On the front face of a motor's stator stack, the end turns of twelve coils need a former that insulates them from the iron. Heights count from that face and radii from the shaft's axis. The teeth are 10 mm wide, 30° apart, with slots from 42.5 to 53 mm that open to the bore through mouths 3.4 mm wide; film liners stand 2.5 mm out of the slots. Behind each tooth is a Ø3 hole at a radius of 55.6 mm. Each coil has 54 turns of Ø0.85 wire, building up to 7.3 mm at its outer end, and a needle winds it under tension. The stator's bore is Ø81.5, the frame's Ø120, and a steel plate lies 14 mm up. The winding runs at 125 °C and is cast in epoxy. 20,000 a year.

Heat, wire tension and thin walls point to PPS-GF40, injection moulded and parted on the face that lies on the stack.

Each tooth gets a saddle 4 mm high and 9.8 mm wide, with R1.5 edges so that the wire bends without harm. Cheeks 1.5 mm thick hold the turns in at both ends. They are 11.5 mm high, since saddle and coil come to 4 + 7.3 = 11.3 mm, and they leave gaps at the slots for the needle. The inner cheeks begin at a radius of 40.9 mm, just clear of the bore. A ring of Ø116 on the yoke joins all twelve.

Glass-filled rings vary in shrinkage, so round pegs could miss their holes. The three pegs are oval: 2.8 mm across, which centres and clocks the ring within 0.1 mm, but 2 mm along the radius, which gives 0.3 mm either way. They are 3 mm long and taper by 2°.

The model, in CadQuery:

```python
"""Front insulator."""

import math
import cadquery as cq

DRAFT = 1.5
SLOTS = 12
TOOTH_W = 10
TIP_AT = 42.5
YOKE_AT = 53
SLOT_MOUTH = 3.4
PEG_AT = 55.6
PEG_L = 3
PEG_W, PEG_T = 2.8, 2  # oval pegs: their width centres and clocks an insulator, and along the radius they leave 0.3 either way for its shrinkage
SADDLE_H, SADDLE_R, CHEEK_T, LINER_PLAY, INSULATOR_D = 4, 1.5, 1.5, 0.1, 116
FRONT_CHEEK_H = 11.5


def lean(height, angle=DRAFT):
    return height * math.tan(math.radians(angle))


HALF_PITCH = 180 / SLOTS
INNER_CHEEK, OUTER_CHEEK = TIP_AT - LINER_PLAY - CHEEK_T / 2, YOKE_AT + LINER_PLAY + CHEEK_T / 2


def cheek(at, height):
    wall = (
        cq.Sketch()
        .rect(CHEEK_T, 2 * lean(at, HALF_PITCH) - SLOT_MOUTH - 0.5)
        .vertices()
        .fillet(0.5)
    )
    return cq.Workplane("XY", origin=(at, 0, 0)).placeSketch(wall).extrude(height, taper=1)


saddle = (
    cq.Workplane("XY", origin=(INNER_CHEEK, 0, 0))
    .box(OUTER_CHEEK - INNER_CHEEK, TOOTH_W - 2 * LINER_PLAY, SADDLE_H, centered=(False, True, False))
    .edges("|X and >Z")
    .fillet(SADDLE_R)
)
tooth = saddle.union(cheek(INNER_CHEEK, FRONT_CHEEK_H)).union(cheek(OUTER_CHEEK, FRONT_CHEEK_H))

insulator = (
    cq.Workplane("XY")
    .transformed(rotate=(0, 0, HALF_PITCH))
    .circle(INSULATOR_D / 2)
    .polygon(SLOTS, 2 * OUTER_CHEEK / math.cos(math.radians(HALF_PITCH)))
    .extrude(CHEEK_T)
)
for i in range(SLOTS):
    insulator = insulator.union(tooth.rotate((0, 0, 0), (0, 0, 1), i * 360 / SLOTS))

pegs = (
    cq.Workplane("XY")
    .polarArray(PEG_AT, 0, 360, 3)
    .slot2D(PEG_W, PEG_T, 90)
    .extrude(-PEG_L, taper=2)
)

result = insulator.union(pegs)
```
